- Quarter-turn shut-off in the spout of a hand-pumped reagent dispenser. It opens or closes a 3 mm passage.
- Datum: the passage's axis. Heights run up the plug's own axis, which crosses it squarely.
- PP valve body: cone of taper 1 in 5, 8.1 mm across at -4.5 and 10.2 mm at +6, then a 10.2 mm bore up to the body's top at +9.5.
- Under the cone, in order: a 1 mm washer with an 8.4 mm hole, 6.6 mm across its flats; an O-ring 8 x 1.5 squeezed to 1.2 mm; an M8 x 0.75 nut, 4.8 mm high.
- Lever, foot at +11.5: socket 8.3 mm across, 6.56 mm between flats square to the handle, 9.3 mm deep, with a 7.9 mm bead 6.1 mm up. The handle points along the open passage.
- Retightening must take up 0.5 mm of sinking.
- 0.3 N m on the lever; tight at 0.4 bar, unbroken at 1.3 bar.
- Water, ethanol, 15 to 40 °C.
- 10,000 a year.

The plug has to turn against PP with no grease in the reagent, and seal while it does. PTFE slides dry and is soft enough to bed into the cone. It can't be injection moulded, so the plug is turned from rod, then cross-drilled and given its flats.

The cone is 0.02 mm larger than its seat. When shut, about 4 mm of cone lies between the body's port and the plug's 3 mm hole.

Three sizes allow the 0.5 mm of sinking:
- The collar stands 0.5 mm above the body.
- The tail's flats run 0.5 mm up into the body's cone, so the washer stays keyed.
- The thread runs 0.9 mm past the nut's top face.

The keyed washer turns with the plug, so working the lever doesn't unscrew the nut.

Flats 6.5 mm apart on the stem stand square to the hole, so the handle shows the flow. The lever's bead lies in a groove of 7.7 mm diameter, whose upper edge keeps the lever from lifting off.

CAD program (OpenSCAD, mm):

```openscad
// Plug. Cross-drilled PTFE cone; only its collar is seen. Its tail is threaded, with flats for the washer; its stem is grooved for the lever's bead

$fn = 96;

DRAFT = 0.5;
TAPER = tan(DRAFT);
BLOCK_H = 19;
LEVER_D = 11.5;
COLLAR_H = 2;
PLUG_D = 10;
PLUG_BORE = 3;
PLUG_TIGHT = 0.02;
CONE_TOP = 5;
CONE_SLOPE = 0.1;  // taper 1 in 5
BARREL_END = -4.5;
PLUG_SINK = 0.5;
TAIL_D = 8;
TAIL_END = -11.5;
STEM_D = 8.5;
STEM_FLATS = 6.5;
STEM_H = 9;
STEM_GROOVE_D = 7.7;
STEM_GROOVE_Z = 4.5;
GROOVE_W = 2;
eps = 0.01;

neck = BLOCK_H / 2 + PLUG_SINK;
collar = BLOCK_H / 2 + COLLAR_H;
tail_r = TAIL_D / 2;
r = (PLUG_D + PLUG_TIGHT) / 2;

// A ring about Z, from radius r0 to r1 and from height z0 to z1.
module sector(r0, r1, z0, z1) {
    rotate_extrude()
        translate([r0, z0])
            square([r1 - r0, z1 - z0]);
}

// The waste on both sides of a pair of flats, from height z up.
module flats(z, h) {
    for (a = [0, 180])
        rotate([0, 0, a])
            translate([STEM_FLATS / 2, -STEM_D / 2, z])
                cube([STEM_D, STEM_D, h]);
}

module plug() {
    difference() {
        rotate_extrude()
            polygon([
                [0, TAIL_END],
                [tail_r - 0.5, TAIL_END],
                [tail_r, TAIL_END + 0.5],
                [tail_r, CONE_TOP - (r - tail_r) / CONE_SLOPE],
                [r, CONE_TOP],
                [r, neck],
                [LEVER_D / 2, neck],
                [LEVER_D / 2, collar],
                [STEM_D / 2, collar],
                [STEM_D / 2 - STEM_H * TAPER, collar + STEM_H],
                [0, collar + STEM_H]
            ]);
        sector(STEM_GROOVE_D / 2, PLUG_D, collar + STEM_GROOVE_Z, collar + STEM_GROOVE_Z + GROOVE_W);
        flats(collar, STEM_H + eps);
        flats(BARREL_END + PLUG_SINK - STEM_H, STEM_H);
        rotate([0, 90, 0])
            cylinder(d = PLUG_BORE, h = LEVER_D, center = true);
    }
}

plug();
```
